Wanted: the closing flap under the back pouch of an exoskeleton, which keeps dust off the air units and opens for service.

- Datum: middle of the edge sewn to the vest; x backward, y to the wearer's right.
- The pouch is 184 mm wide and 64 mm deep. The flap must lap its rear face far enough for a closure tape.
- An upright metal stay, 8 mm wide, passes through at y 0, up to 21 mm behind the vest.
- Two valves hang through at (30.5, −18) and (30.5, −59). Their hexagons measure up to 16.2 mm over the corners, and they are screwed in from below.
- A 6 mm air tube leaves at (48, 22).
- The air units hang on their own carrier, so the flap bears no weight.
- Five a year.

With no weight to carry, the flap only has to keep its shape. A single layer of stiff nylon cloth, 1.5 mm thick, does that. It is cut with sealed edges, because openings in raw cloth would fray.

The flap is 184 mm wide, like the pouch. It runs back under the pouch, turns up on a tight 1.5 mm fold and laps the rear face by 40 mm, which leaves room for tape and for fingers. The lap's two outer corners are rounded to 10 mm, so that they don't catch.

The stay gets a notch, 10 mm wide and 21 mm deep, that starts at the vest. The valves get 18 mm holes, which pass their hexagons, so they can be screwed in with the flap already sewn. The tube has a 10 mm hole, with 2 mm of clearance all round for its slope.

With closed openings the flap couldn't be opened for service, as stay, valves and tube would hold it: the notch ends only 21 mm from the seam, and would catch on the stay as the flap swings down. So a slit with sealed edges, 1 mm wide, runs from each opening straight back through the lap, at y 0, 22, −18 and −59. Slots as wide as the openings would leave only 4 mm of cloth between stay and valve. Beside a slit the cloth bends aside instead, by 7.6 mm at most, at a valve's hexagon. The slits part the lap into five tongues, of which the narrowest is 17 mm wide, and each tongue gets its own piece of closure tape.

A flap that ended square against the vest would have no cloth to sew through, so a 10 mm hem turns down on the vest along that edge. It runs on in front of the stay, which stands 3 mm off the vest and leaves the hem 1.5 mm of room. Without that bridge, notch and slit would cut the flap in two.

The part in FreeCAD (millimetres):

```python
"""Pack floor."""

import FreeCAD as App
import Part
from FreeCAD import Vector
import math

CLOTH = 1.5
SPINE_T = 8
SPINE_DEPTH = 18
FLAP_L = 40
HEM = 10  # sewn to the vest
SLIT = 1
PACK_W = 184
PACK_D = 64
POUCH_HOLE = 10
FITTING_HOLE = 18
CARRIER_T = 3
AIR_X = -30.5  # the ports' plane, behind the vest
TANK_Y = 59
SENSOR_Y = 18
LOW_PORTS = (TANK_Y, SENSOR_Y)
AIR_EXIT = (-48, -22)


def flap(width, depth, radius, openings):
    """Closes the pouch's end and laps its rear face; its hem turns down on the vest. The origin is the middle of its edge on the vest."""
    fold = 2 * CLOTH  # outside radius of the hem's fold
    bend = depth - radius  # where the floor turns up into the lap
    lap_z = CLOTH + radius
    top = lap_z + FLAP_L
    hem_z = -CLOTH - HEM

    def point(x, z):
        return Vector(x, -width / 2, z)

    def line(start, end):
        return Part.LineSegment(point(*start), point(*end)).toShape()

    def arc(x, z, r, start, end):
        angles = [math.radians(a) for a in (start, (start + end) / 2, end)]
        return Part.Arc(*[point(x + r * math.cos(a), z + r * math.sin(a)) for a in angles]).toShape()

    section = Part.Wire([
        line((0, hem_z), (0, -CLOTH)),
        arc(fold, -CLOTH, fold, 180, 90),
        line((fold, CLOTH), (bend, CLOTH)),
        arc(bend, lap_z, radius, 270, 360),
        line((depth, lap_z), (depth, top)),
        line((depth, top), (depth + CLOTH, top)),
        line((depth + CLOTH, top), (depth + CLOTH, lap_z)),
        arc(bend, lap_z, radius + CLOTH, 360, 270),
        line((bend, 0), (fold, 0)),
        arc(fold, -CLOTH, fold - CLOTH, 90, 180),
        line((CLOTH, -CLOTH), (CLOTH, hem_z)),
        line((CLOTH, hem_z), (0, hem_z)),
    ])
    part = Part.Face(section).extrude(Vector(0, width, 0))
    corners = [e for e in part.Edges if abs(e.CenterOfMass.z - top) < 0.01 and abs(e.Length - CLOTH) < 0.01]
    part = part.makeFillet(10, corners)
    return part.cut(openings).removeSplitter()  # up through the lap


# For the air line, the drain, the check valve and the spine. They start just below the hem's fold, so that the hem runs on in front of the spine
z = -2 * CLOTH
air_exit = (-AIR_EXIT[0], -AIR_EXIT[1])
ports = [(-AIR_X, -y) for y in LOW_PORTS]
spine_x = CARRIER_T + SPINE_DEPTH
spine_w = SPINE_T + 2

openings = Part.makeBox(2 * spine_x, spine_w, PACK_D, Vector(-spine_x, -spine_w / 2, z))
cutters = [Part.makeCylinder(POUCH_HOLE / 2, PACK_D, Vector(*air_exit, z))]
for x, y in ports:
    cutters.append(Part.makeCylinder(FITTING_HOLE / 2, PACK_D, Vector(x, y, z)))
for x, y in [(SPINE_DEPTH, 0), air_exit] + ports:  # slits, which let the flap open
    cutters.append(Part.makeBox(PACK_D, SLIT, PACK_D, Vector(x, y - SLIT / 2, z)))
openings = openings.multiFuse(cutters).removeSplitter()

result = flap(PACK_W, PACK_D, CLOTH, openings)
Part.show(result)
```
